- A soft pad on the front of a robot's lower arm, against chance knocks. The bare arm does not strike it within its travel. The pallet fork on the arm's end can reach it, and the robot's program must keep the fork away, so no impact energy is specified.
- Seat: a flat cast face, 60 by 60 mm, with one M8 thread in its middle.
- Held by an M8 socket screw, head 13 mm across and 8 mm high, which tightens on a steel sleeve 10 mm outside and 8 mm long. The sleeve stands on the seat.
- The screw's head must not stand out of the pad.
- Gear oil and sawdust may reach it.
- One per robot, 30 robots a year.

Oil rules out natural rubber, so the pad is NBR, compression-moulded. The mould is two plain plates that part at the sole, and the sides lean in by half a millimetre so that the pad comes out.

At 56 mm square it stays inside the 60 mm seat. The height follows from the screw: 8 mm of sleeve plus 8 mm of head make 16 mm. A pad of just that height is too low: as soon as a flat knock presses the rubber in, the steel head stands out and takes the blow. So the pad is 20 mm high, which sinks the head by 4 mm. A knock that presses the rubber in further than that still reaches the steel.

For its lowest 8 mm the hole is 9.7 mm wide, which grips the 10 mm sleeve. The screw then clamps metal on metal, and the rubber cannot creep and let it loosen. Above the sleeve the hole opens to 15 mm for the head, and a step of rubber under the head's edge holds the pad down. The top edge is bevelled by 2 mm, so that nothing catches on a sharp corner.

CAD program (build123d, mm):

```python
"""Damper."""

import math
from build123d import *

damper_size = (56, 56, 20)  # the screw's head ends 4 below the top
CUT = Mode.SUBTRACT


def outline(points):
    """A face through corners (x, y) or (x, y, radius)."""
    face = Face(Wire.make_polygon([p[:2] for p in points]))
    for x, y, *radius in points:
        if radius:
            face = face.fillet_2d(radius[0], [min(face.vertices(), key=lambda v: math.hypot(v.X - x, v.Y - y))])
    return face


def oblong(x0, x1, y0, y1, r=0):
    return outline([(x, y, r) if r else (x, y) for x, y in ((x0, y0), (x1, y0), (x1, y1), (x0, y1))])


def centred(width, length, r=0, about=(0, 0)):
    return oblong(about[0] - width / 2, about[0] + width / 2, about[1] - length / 2, about[1] + length / 2, r)


def blend(levels, plane=Plane.XY, mode=Mode.ADD, ruled=True):
    """A loft through (height, face) pairs."""
    return loft([plane.offset(z) * face for z, face in levels], ruled=ruled, mode=mode)


def revolved(points, plane=Plane.XY):
    """The solid of revolution of corners (r, z) or (r, z, radius)."""
    return plane * Solid.revolve(Plane.XZ * outline(points), 360, Axis.Z)


def turned(points, plane=Plane.XY, mode=Mode.ADD):
    add(revolved(points, plane), mode=mode)


width, length, height = damper_size
with BuildPart() as damper:
    blend([(0, centred(width, length, 5)), (height - 2, centred(width - 1, length - 1, 4.5)), (height, centred(width - 5, length - 5, 2.5))])
    turned([(0, 0), (4.85, 0), (4.85, 8), (7.5, 8), (7.8, height), (0, height)], mode=CUT)

result = damper.part
```
